Two upright members, 200 a year, form the front corners of a welded frame inside a simulator's moving body and carry its plastic front. Measured from the floor, 25 mm square rails meet the post's rear face and 25 mm square cross tubes its inner face, all with their axes at 372.5 and 632.5 mm; flat against its front face lies a 10 mm rib with M5 threads at 430 and 580 mm, which can only be reached from behind once the front is on. Someone leaning on the body brings 150 N down, 196 mm ahead of that face, and the frame lives indoors.

The neighbours are 25 mm square, so a 25 x 25 x 2 mm tube gives flush joints that are easy to weld. The lean makes 150 N x 0.196 m = 29 N m. Even if the weakest section, through the screw holes, took all of it, its modulus of about 850 mm³ would see 35 MPa, so 2 mm of wall is ample in S235.

I saw it 285 mm long, from 360 to 645 mm, so that its ends are level with the outer faces of the rails.

The screws must come from behind. A screw through both walls would crush the tube when tightened. Instead the rear wall has 10 mm holes that let an M5 head of 8.5 mm pass, and the front wall has 5.5 mm holes, so the head bears on the front wall from inside and clamps only that wall to the rib. Both sets are drilled in a jig before welding.

CAD program (build123d, mm):

```python
"""Front post."""

from build123d import *

CLEAR = {3: 3.4, 4: 4.5, 5: 5.5, 6: 6.6, 8: 9}
FRONT = (0, -1, 0)
BACK = (0, 1, 0)
ON = (Align.CENTER, Align.CENTER, Align.MIN)
TUBE, TUBE_WALL, TUBE_R = 25, 2, 3
FRAME_LEVELS = (372.5, 632.5)
FRONT_RIB_Z = (430, 580)


def aim(at, way):
    """The place whose z axis points along way."""
    return Location(Plane(tuple(at), z_dir=way))


def holes(points, way, d, depth, mouth=0.0):
    """Holes from these points along way; mouth is the diameter of a 90 degree chamfer or countersink."""
    with Locations(*[aim(p, way) for p in points]):
        Cylinder(d / 2, depth, align=ON, mode=Mode.SUBTRACT)
        if mouth:
            Cone(mouth / 2, d / 2, (mouth - d) / 2, align=ON, mode=Mode.SUBTRACT)


FRONT_POST_Z = (FRAME_LEVELS[0] - TUBE / 2, FRAME_LEVELS[1] + TUBE / 2)
HEAD_HOLE = 10


def square_tube(span):
    """Tube along z between two places."""
    with BuildPart() as tube:
        with BuildSketch(Plane.XY.offset(span[0])):
            RectangleRounded(TUBE, TUBE, TUBE_R)
            RectangleRounded(TUBE - 2 * TUBE_WALL, TUBE - 2 * TUBE_WALL, TUBE_R - TUBE_WALL, mode=Mode.SUBTRACT)
        extrude(amount=span[1] - span[0])
    return tube.part


def drilled_tube(span, places, d, depth):
    """The same with holes in its +y wall."""
    with BuildPart() as tube:
        add(square_tube(span))
        holes([(0, TUBE / 2, z) for z in places], FRONT, d, depth)
    return tube.part


with BuildPart() as post:
    add(drilled_tube(FRONT_POST_Z, FRONT_RIB_Z, HEAD_HOLE, TUBE_WALL))
    holes([(0, -TUBE / 2, z) for z in FRONT_RIB_Z], BACK, CLEAR[5], TUBE_WALL)

result = post.part
```
